- Closes the underside of a camera mount's pan joint and carries the arm from which the camera hangs.
- Datum: the joint's lower face, on the pan axis; y runs along the arm, depths run down.
- Joint: 66 mm across; four M3 screws on a 58 mm circle, at 45°.
- Six leads leave the joint's middle 2 mm above the datum. They must bend aside within 10 mm and plug into the motor's driver board, whose underside lies 3.4 mm above the datum. Four other leads run from plugs on that board into the arm.
- Arm: a channel, open upward, with its rim 10 mm deep. Inside it is 30 mm wide and 14 mm deep.
- The arm slides 8 mm each way for balance. Four M4 thumb screws through its slotted sides lock it, at y ±14 and 16.5 mm deep.
- Load: 235 N down in a hard landing; 0.9 N m about the axis.
- Outdoors, dry; 150 a year.

This piece is a lid on one face and a slide on the other. I mill it from 6061-T6 from both faces, then tap it from the sides.

The lid is a 66 mm disc, 10 mm thick. A 49 mm hollow, 8 mm deep, gives the leads their 10 mm to bend and leaves a 2 mm floor. The four screws are sunk 4 mm, so their heads clear the arm's rim. A 12 mm hole at y 14 lets the arm's four leads down.

Two ribs fit inside the channel with 0.04 mm each side, so the arm slides without swinging. Each is 42 mm long, 11 mm high and 8 mm wide, and takes two M4 threads through its full width. In a hard landing each thumb screw carries 235 / 4 = 59 N.

The ribs stand 14 mm apart and end 3 mm above the channel's floor. The leads run between and below them.

CAD program (FreeCAD, mm):

```python
"""Pan cap. Two ribs guide the pan arm, which slides fore and aft for balance."""

import math
import FreeCAD as App
import Part
from FreeCAD import Vector


def polar(r, angle):
    return r * math.cos(math.radians(angle)), r * math.sin(math.radians(angle))


def bolt_circle(d, count=4, start=45):
    return [polar(d / 2, start + 360 * k / count) for k in range(count)]


CLEAR = {2: 2.4, 2.5: 2.9, 3: 3.4, 4: 4.5, 5: 5.5, 6: 6.6}
RUN = 0.04
JOINT_REAR_D = 66
JOINT_CAP = 10
CAP_HOLES = bolt_circle(58)
DRIVER_ROOM_D = 52
PAN_ARM_W = 42
PAN_ARM_WALL = 6
PAN_LOCK_Y = (-14, 14)
PAN_LOCK_Z = -6.5


def block(x, y, z):
    """A box between two values on each axis."""
    return Part.makeBox(abs(x[1] - x[0]), abs(y[1] - y[0]), abs(z[1] - z[0]),
                        Vector(min(x), min(y), min(z)))


def holes(shape, mouths, way, d, depth):
    """Holes that run from each mouth along way."""
    for p in mouths:
        shape = shape.cut(Part.makeCylinder(d / 2, depth, Vector(*p), way))
    return shape


def level(points, z):
    return [(x, y, z) for x, y in points]


PZ = Vector(0, 0, 1)
NZ = Vector(0, 0, -1)


def hollow_cap(shape, thickness):
    """The room for the driver's plugs and the four sunk screws of a cap whose joint face is z = 0."""
    shape = holes(shape, [(0, 0, 0)], NZ, DRIVER_ROOM_D - 3, thickness - 2)
    shape = holes(shape, level(CAP_HOLES, 0), NZ, CLEAR[3], thickness)
    return holes(shape, level(CAP_HOLES, -thickness), PZ, 6, thickness - 6)


outer = PAN_ARM_W / 2 - PAN_ARM_WALL
cap = Part.makeCylinder(JOINT_REAR_D / 2, JOINT_CAP, Vector(0, 0, -JOINT_CAP))
cap = hollow_cap(cap, JOINT_CAP)
for s in (-1, 1):
    cap = cap.fuse(block((s * (outer - 8), s * (outer - RUN)), (-21, 21), (-JOINT_CAP - 11, -JOINT_CAP)))
    cap = holes(cap, [(s * outer, y, PAN_LOCK_Z - JOINT_CAP) for y in PAN_LOCK_Y], Vector(-s, 0, 0), 4, 8)
cap = holes(cap, [(0, 14, 0)], NZ, 12, JOINT_CAP)  # leads

result = cap.removeSplitter()
Part.show(result)
```
